The battery of a slope mower must stay in its tray on 40° banks and over rough ground. It weighs 6.8 kg and is 87 mm wide, 175 mm long and 155 mm high, with 16 mm poles on its centre line, 70 mm ahead of and behind its middle. Whatever holds it down is fastened by two long M6 bolts into the hull's floor, 54 mm to each side of the battery's middle. They stand 11 mm ahead of it, the only place where a socket passes between the valves overhead. A self-adhesive rubber strip 40 mm wide lies between the part and the battery's lid. Count on jolts of 5 g, which lift with 334 N. It must come off quickly for service, and it must not touch the poles. 200 a year.

A flat bar across the lid is enough, since the bolts stand clear of the battery on both sides. It is 126 mm long, with 6.6 mm holes 108 mm apart, and 40 mm wide to match the rubber strip. That keeps it 31 mm clear of the nearer pole.

With the whole 334 N in the middle of the span, the bar is bent by 9 N m. At 4.76 mm thick its section modulus is 151 mm³, so the stress is 60 MPa.

It is laser-cut from S235 plate, with 5 mm corners for the hands that lift it out, and needs no fold. Both ends are alike, so it can't be fitted the wrong way round.

The part in build123d (millimetres):

```python
"""Battery strap. Its origin is midway between the bolts, 11 mm ahead of the battery's middle, on the underside; y points ahead."""

from build123d import *

T5 = 4.76
SIDES = (-1, 1)  # left, right
CLEAR = {3: 3.2, 4: 4.5, 5: 5.5, 6: 6.6, 8: 9, 10: 11, 12: 13.5}
STRAP_W = 40
STRAP_BOLT_X = 54


def outline(*corners):
    """A polygon; a corner with a third number is rounded to that radius."""
    with BuildSketch() as sketch:
        Polygon(*[c[:2] for c in corners], align=None)
        for x, y, r in (c for c in corners if len(c) == 3):
            fillet(sketch.vertices().sort_by_distance((x, y, 0))[0], r)
    return sketch.sketch


def oblong(x0, x1, y0, y1, r=0):
    return outline(*[(x, y, r) if r else (x, y) for x, y in ((x0, y0), (x1, y0), (x1, y1), (x0, y1))])


def rounds(d, *spots):
    with BuildSketch() as sketch:
        with Locations(*(spots or [(0, 0)])):
            Circle(d / 2)
    return sketch.sketch


CUT = Mode.SUBTRACT

with BuildPart() as strap:
    extrude(oblong(-STRAP_BOLT_X - 9, STRAP_BOLT_X + 9, -STRAP_W / 2, STRAP_W / 2, 5), T5)
    extrude(rounds(CLEAR[6], *[(s * STRAP_BOLT_X, 0) for s in SIDES]), T5, mode=CUT)

result = strap.part
```
